A filament guide on top of a 3D printer can be turned by hand toward the spool, and must then stay there. What goes between guide and handle is your part.

- The guide stands on the handle and turns about a vertical shoulder screw, 6 mm in diameter with an 8 mm shoulder.
- Along the shoulder lie, from below: 0.6 mm for a wave washer that pulls the guide down, 4.4 mm of the handle, then your part, then the guide's foot.
- The foot is 26 mm across. The handle's pad reaches 11 mm from the axis on one side and at least 13 mm on the others.
- Both neighbours are printed plastic.
- The filament tugs at the guide in jerks. It must turn by hand without tools, as often as the user likes.
- Room temperature; 400 a year.

Plastic on plastic would slip under the filament's tugs, and a latch would hold only in steps. A rubber ring gives high friction at any angle and needs no adjusting, since the wave washer keeps it pressed.

The screw fixes the thickness: 8 − 0.6 − 4.4 = 3 mm. The hole is 6.5 mm, free on the 6 mm shoulder, so the ring doesn't drag on the screw.

Friction should act far from the axis, so I make the ring 24 mm across, just inside the 26 mm foot. Its mean friction radius is then about 8.5 mm. On the short side of the pad it stands out by 1 mm, which does no harm.

It is a flat ring, cut by laser from 3 mm rubber sheet, so it needs no tool. The torque it holds depends on the rubber and the wave washer, and has to be tried.

The model, in build123d:

```python
"""Swivel washer."""

from functools import cache
from build123d import *

RIGHT = (1, 0, 0)
BACK = (0, 1, 0)
UP = (0, 0, 1)
CUT = Mode.SUBTRACT
WASHER_T = 3
WASHER_D = 24
SHOULDER = (6, 8)


def across(axis, at):
    """The sketch plane square to an axis: (y, z) on X, (x, z) on Y, (x, y) on Z."""
    return {"X": Plane.YZ.offset(at), "Y": Plane.XZ.offset(-at), "Z": Plane.XY.offset(at)}[axis]


def rounds(axis, span, spots, d, mode=Mode.ADD):
    """Round bosses or holes over a span of the axis."""
    with BuildSketch(across(axis, span[0])) as circles:
        with Locations(*spots):
            Circle(d / 2)
    extrude(circles.sketch, span[1] - span[0], dir={"X": RIGHT, "Y": BACK, "Z": UP}[axis], mode=mode)


def holes(axis, span, spots, d):
    rounds(axis, span, spots, d, CUT)


@cache
def make_swivel_washer():
    with BuildPart() as washer:
        rounds("Z", (0, WASHER_T), [(0, 0)], WASHER_D)
        holes("Z", (0, WASHER_T), [(0, 0)], SHOULDER[0] + 0.5)
    return washer.part


result = make_swivel_washer()
```
